Please design the rear cover that closes a servo motor over its encoder, against dust and splashes. Datum: the mouth plane and the motor axis, seen from the rear.

It fits over a spigot 52.9 across and 5 long, with an O-ring. On the mouth plane stand four M3 screw heads, 5.5 across and 3 high, at (17, 26.5) and quarter turns, and a 2 mm dowel, 2.5 high, at (27.8, 11.8). The cover's own M2.5 threads lie at (26.1, 15.7) and quarter turns; they start 3 before the mouth and are 5.5 deep.

Inside, a 44 mm board and its wiring reach 34.5 deep. On top, a cable outlet 26 wide stands 29.2 from the axis, from 8 to 33. It has M2.5 screws at 17, 9 either side, and a neck 10.7 across at 24.3.

Keep within 60 square and 45 long. Leave the four corners open for the motor's M5 mounting screws and their key: the heads are 8.5 across, at (24.75, 24.75) and quarter turns. The yearly need is 30,000.

A closed cup with ribs, notches and reliefs suits die casting, in A380. It drafts 0.8° outside and 1.6° inside. Only the mouth, the outlet's seat and the holes are machined.

At 37.5 long with a 2.5 end wall, it leaves 35 inside for the wiring. The mouth is bored to 53 for the O-ring, and notches 4.2 deep clear the M3 heads.

The cover's screws sit in counterbores under 5.5 deep reliefs, with their seats at 28. A 35 mm screw then passes 28 of cover and 3 of shield, and has 4 in the thread. The price is a wall of only 0.84 beside each counterbore.

The outlet's screw holes must not leak. The wall there is about 5.1 thick and the drill goes 5.3 deep, so two ribs inside back the holes and keep them blind. An 11 mm hole takes the outlet's neck.

CAD program (FreeCAD, mm):

```python
"""Encoder cover."""

import math
import FreeCAD as App
import Part
from FreeCAD import Vector


def slope(degrees):
    return math.tan(math.radians(degrees))


SIDE = 60
LOBE = 20  # from a middle plane to a groove's wall
GROOVE_R = 30.5  # the groove's floor
EDGE_R, ROOT_R = 2, 1
TIE_OUT, TIE_ACROSS = 26.5, 17  # the screws that join the body
COVER_OUT, COVER_ACROSS = 26.1, 15.7  # the cover's screws turn the other way round
COVER_SCREWS = [(COVER_OUT, COVER_ACROSS), (-COVER_ACROSS, COVER_OUT), (-COVER_OUT, -COVER_ACROSS), (COVER_ACROSS, -COVER_OUT)]
CLEAR = {2.5: 2.9, 3: 3.4}  # clearance holes
PITCH = {2.5: 0.45, 3: 0.5, 5: 0.8}
LEAD = 0.5  # lead-in chamfers
STOCK = 0.4  # on the machined faces of the die castings
CORE_DRAFT = 3.5
HOUSING_X = 11
HOUSING_L = 116
DOWEL_HOLE = 2.2
REAR_DOWEL = (27.8, 11.8)
COVER_DOWEL_L = 3
SHIELD_X = HOUSING_X + HOUSING_L
RIM = 3
COVER_X = SHIELD_X + RIM
COVER_L, COVER_END_R = 37.5, 1.4
COVER_DRAFT, COVER_CORE_DRAFT = 0.8, 1.6
COVER_BORE, COVER_BORE_L, COVER_END = 53, 5.5, 2.5
HEAD_NOTCH_R, HEAD_NOTCH_L = 3.3, 4.2
RELIEF_DEPTH, RELIEF_FROM, RELIEF_R = 5.5, 11, 27.7
SUNK_D, SUNK_DEPTH = 5.2, 4  # the screws' heads lie under the reliefs' floors
MOUTH_STOCK = 0.8
SEAT_Y = 29.2  # the flat under the encoder outlet
SEAT_THREAD_L, SEAT_DRILL_L = 4.5, 5.3  # blind, in two ribs
SEAT_RIB_Y, SEAT_RIB_R, SEAT_RIB_FROM = 25.2, 2.7, 13
OUTLET_W = 26
SIGNAL_X = 138
SIGNAL_SCREW = (9, 9)
SIGNAL_HOLE_D, SIGNAL_HOLE_X = 11, 16.3  # the plug passes through
Z_AXIS = Vector(0, 0, 1)


def arc_points(x, y, r, start, end, z):
    """Start, middle and end of an arc round (x, y), with its angles in degrees."""
    angles = [math.radians(a) for a in (start, (start + end) / 2, end)]
    return [Vector(x + r * math.cos(a), y + r * math.sin(a), z) for a in angles]


def four_round(shape):
    return [shape.rotated(Vector(0, 0, 0), Z_AXIS, angle) for angle in (0, 90, 180, 270)]


def body_outline(z, inset=0):
    edge_x, edge_y = SIDE / 2 - EDGE_R, LOBE - EDGE_R
    root_y = LOBE + ROOT_R
    root_x = math.sqrt((GROOVE_R + ROOT_R) ** 2 - root_y ** 2)
    angle = math.degrees(math.atan2(root_y, root_x))
    edge_r, root_r = EDGE_R - inset, ROOT_R + inset
    quarter = [
        arc_points(edge_x, edge_y, edge_r, 0, 90, z),
        arc_points(root_x, root_y, root_r, 270, 180 + angle, z),
        arc_points(0, 0, GROOVE_R - inset, angle, 90 - angle, z),
        arc_points(root_y, root_x, root_r, 270 - angle, 180, z),
        arc_points(edge_y, edge_x, edge_r, 0, 90, z),
    ]
    arcs = []
    for turn in (0, 90, 180, 270):
        rotation = App.Rotation(Z_AXIS, turn)
        arcs += [[rotation.multVec(p) for p in points] for points in quarter]
    edges = []
    for i, points in enumerate(arcs):
        last = arcs[i - 1][-1]
        if last.distanceToPoint(points[0]) > 1e-6:
            edges.append(Part.LineSegment(last, points[0]).toShape())
        edges.append(Part.Arc(*points).toShape())
    return Part.Wire(edges)


def relief_outline(z, grow=0):
    """The relief for one of the cover's screws, open to the outside."""
    r = 1.5
    corner_y = RELIEF_FROM + r
    corner_x = math.sqrt((RELIEF_R + r) ** 2 - corner_y ** 2)
    angle = math.degrees(math.atan2(corner_y, corner_x))
    wall, floor_r = LOBE - grow, RELIEF_R - grow
    start = math.degrees(math.acos(wall / floor_r))
    inner = arc_points(0, 0, floor_r, start, angle, z)
    corner = arc_points(corner_x, corner_y, r + grow, 180 + angle, 270, z)
    far_x, far_y = 2 * LOBE + grow, RELIEF_FROM + LOBE * 0.7 + grow
    points = [corner[-1], Vector(far_x, RELIEF_FROM - grow, z), Vector(far_x, far_y, z), Vector(wall, far_y, z), inner[0]]
    edges = [Part.Arc(*inner).toShape(), Part.Arc(*corner).toShape()]
    edges += [Part.LineSegment(a, b).toShape() for a, b in zip(points, points[1:])]
    return Part.Wire(edges)


def notch_outline(radius, z, inset=0):
    """A notch round the head of one of the shield's M3 screws, open to its side."""
    r = radius - inset
    end = arc_points(TIE_OUT, -TIE_ACROSS, r, 90, 270, z)
    far_x = TIE_OUT + 2 * radius
    points = [end[-1], Vector(far_x, -TIE_ACROSS - r, z), Vector(far_x, -TIE_ACROSS + r, z), end[0]]
    edges = [Part.Arc(*end).toShape()]
    edges += [Part.LineSegment(a, b).toShape() for a, b in zip(points, points[1:])]
    return Part.Wire(edges)


def tapped(d, thread_l, drill_l, point, direction):
    """A blind tapped hole, from a point along a direction."""
    thread = Part.makeCylinder(d / 2, thread_l, point, direction)
    drill = Part.makeCylinder((d - PITCH[d]) / 2, drill_l, point, direction)
    return thread.fuse(drill)


def cover_casting():
    height = COVER_L + MOUTH_STOCK
    casting = Part.makeLoft([body_outline(-MOUTH_STOCK), body_outline(COVER_L, height * slope(COVER_DRAFT))], True, True)
    casting = casting.makeFillet(COVER_END_R, [e for e in casting.Edges if e.BoundBox.ZMin > COVER_L - 0.1])
    # reliefs for the cover's own screws
    floor, height = COVER_L - RELIEF_DEPTH, RELIEF_DEPTH + 1
    relief = Part.makeLoft([relief_outline(floor), relief_outline(floor + height, height * slope(CORE_DRAFT))], True, True)
    casting = casting.cut(four_round(relief))
    # notches over the heads of the shield's screws
    radius, height = HEAD_NOTCH_R + 0.3, HEAD_NOTCH_L + MOUTH_STOCK
    notch = Part.makeLoft([notch_outline(radius, -MOUTH_STOCK), notch_outline(radius, HEAD_NOTCH_L, height * slope(CORE_DRAFT + 1))], True, True)
    casting = casting.cut(four_round(notch))
    # room for the encoder
    radius, height = (COVER_BORE - 1.5 * STOCK) / 2, COVER_L - COVER_END + MOUTH_STOCK
    room = Part.makeCone(radius, radius - height * slope(COVER_CORE_DRAFT), height, Vector(0, 0, -MOUTH_STOCK))
    room = room.makeFillet(1.5, [e for e in room.Edges if e.BoundBox.ZMin > COVER_L - COVER_END - 0.1])
    length = COVER_L - SEAT_RIB_FROM
    for side in (-1, 1):
        foot = Vector(side * SIGNAL_SCREW[1], SEAT_RIB_Y, SEAT_RIB_FROM)
        room = room.cut(Part.makeCone(SEAT_RIB_R, SEAT_RIB_R + length * slope(COVER_CORE_DRAFT), length, foot))
    return casting.cut(room)


SEAT_FROM, SEAT_W, SEAT_R = SIGNAL_X - COVER_X - 0.5, OUTLET_W + 1, 1.5
COVER_TOP_HOLES = [(side * SIGNAL_SCREW[1], SIGNAL_X + SIGNAL_SCREW[0] - COVER_X) for side in (-1, 1)]
COVER_WIRE_HOLE = (0, SIGNAL_X + SIGNAL_HOLE_X - COVER_X)

bore = COVER_BORE / 2
cover = cover_casting()
# the mouth is machined flat at z = 0
cover = cover.cut(Part.makeBox(2 * SIDE, 2 * SIDE, 10, Vector(-SIDE, -SIDE, -10)))
cover = cover.cut(Part.makeCylinder(bore, COVER_BORE_L))
cover = cover.cut(Part.makeCone(bore + LEAD, bore, 2 * LEAD))
for x, y in COVER_SCREWS:
    cover = cover.cut(Part.makeCylinder(SUNK_D / 2, SUNK_DEPTH, Vector(x, y, COVER_L - RELIEF_DEPTH - SUNK_DEPTH)))
    cover = cover.cut(Part.makeCylinder(CLEAR[2.5] / 2, COVER_L + 2, Vector(x, y, -1)))
cover = cover.cut(Part.makeCylinder(DOWEL_HOLE / 2, COVER_DOWEL_L, Vector(REAR_DOWEL[0], REAR_DOWEL[1], 0)))
# flat seat and holes for the outlet
seat = Part.makeBox(SEAT_W, 2, COVER_L, Vector(-SEAT_W / 2, SEAT_Y, SEAT_FROM))
seat = seat.makeFillet(SEAT_R, [e for e in seat.Edges if e.BoundBox.YLength > 1])
cover = cover.cut(seat)
inward = Vector(0, -1, 0)
for x, z in COVER_TOP_HOLES:
    cover = cover.cut(tapped(2.5, SEAT_THREAD_L, SEAT_DRILL_L, Vector(x, SEAT_Y, z), inward))
cover = cover.cut(Part.makeCylinder(SIGNAL_HOLE_D / 2, 8, Vector(COVER_WIRE_HOLE[0], SEAT_Y, COVER_WIRE_HOLE[1]), inward))

result = cover.removeSplitter()
Part.show(result)
```
